Design the panel that closes a cabinet 1,800 mm high and ties its two sides together. Two wall brackets hang under it and keep the cabinet from tipping.

Positions are in mm, sideways from the middle and back from the finished front edge.
- The sides' inner faces are at ±299. The back panel bears at 278.5. Tape 1 mm thick covers the front edge.
- From each side come two bolts, 7.5 across at their widest, at 69 and 209.5. Their heads are gripped by cams 15 across and 12 high, centred 34 from the side. The cams need the bolt axis 8 from the face they enter.
- Dowels, 8 across, stand 20 out of each side at 37 and 241.5.
- Bracket screws, 4.2 across, enter 13 from below at ±150, 228.5 and 253.5 back. A 200 N pull on the cabinet puts about 37 N of withdrawal on each front screw.
- The upper face is visible and stays unbroken.

Yearly need: 20,000.

The cams want the bolt axis 8 mm from the face, and a 16 mm board puts that at mid-thickness, with equal wood above and below the bolt and dowel holes. I take melamine-faced MDF, sawn to 598 x 277.5 mm.

The upper face must stay whole, so the cams go in from below. Their pockets are 15.2 mm across, so that the cam can turn, and 12.5 mm deep, leaving 3.5 mm of board. They are routed with flat bottoms, because the point of an ordinary drill this wide is about 4.5 mm long and would break through. Each end is bored 8 mm for the bolts, as far as the cam's centre, and 8 mm by 21.5 mm deep for dowels that enter 20 mm.

Four 3 mm pilots, 12 mm deep, take the bracket screws. They place each screw and let it cut its own thread. The tips stop 3 mm below the upper face.

The model, in OpenSCAD:

```openscad
// Top.

$fn = 96;

LEFT = -1;
RIGHT = 1;
WIDTH = 630;
DEPTH = 300;  // with doors and back
BOARD = 16;
BACK_T = 3;
BAND = 1;
DOOR_OFF = 2.5;  // between door and carcass
INNER = WIDTH - 2 * BOARD;
REAR = DEPTH - BOARD - DOOR_OFF - BACK_T;
PANEL_W = REAR - BAND;
GRID = 32;  // System 32: hole pitch
ROW = 37;  // and first row from the edge
CAM_D = 15;
CAM_H = 12;
CAM_IN = 34;
POCKET_D = CAM_D + 0.2;  // the cam turns in it
POCKET_DEPTH = CAM_H + 0.5;
BOLT_WAY = 8;
DOWEL_D = 8;
DOWEL_END_DEPTH = 21.5;
DOWEL_Y = [ROW, REAR - ROW];
CAM_Y = [ROW + GRID, REAR - ROW - GRID];
BRACKET_X = 150;
BRACKET_SCREW_IN = 25;
BRACKET_PITCH = 25;
BRACKET_PILOT = 3;
BRACKET_PILOT_DEPTH = 12;
BRACKET_SCREWS = [
    for (hand = [LEFT, RIGHT], k = [0, 1])
        [hand * BRACKET_X, REAR - BRACKET_SCREW_IN - k * BRACKET_PITCH]
];
EPS = 0.01;

// A hole drilled up from the underside.
module underside_hole(x, y, d, depth) {
    translate([x, y, -BOARD / 2 - EPS])
        cylinder(d = d, h = depth + EPS);
}

// A hole drilled inwards from the left or right end.
module end_hole(hand, y, d, depth) {
    translate([hand * (INNER / 2 + EPS), y, 0])
        rotate([0, -hand * 90, 0])
            cylinder(d = d, h = depth + EPS);
}

// The top without its bracket pilots; the cams go in from below.
module cross_panel() {
    difference() {
        translate([-INNER / 2, BAND, -BOARD / 2])
            cube([INNER, PANEL_W, BOARD]);
        for (hand = [LEFT, RIGHT]) {
            for (y = CAM_Y) {
                underside_hole(hand * (INNER / 2 - CAM_IN), y, POCKET_D, POCKET_DEPTH);
                end_hole(hand, y, BOLT_WAY, CAM_IN);
            }
            for (y = DOWEL_Y)
                end_hole(hand, y, DOWEL_D, DOWEL_END_DEPTH);
        }
    }
}

module pilots() {
    for (p = BRACKET_SCREWS)
        underside_hole(p[0], p[1], BRACKET_PILOT, BRACKET_PILOT_DEPTH);
}

module top() {
    difference() {
        cross_panel();
        pilots();
    }
}

top();
```
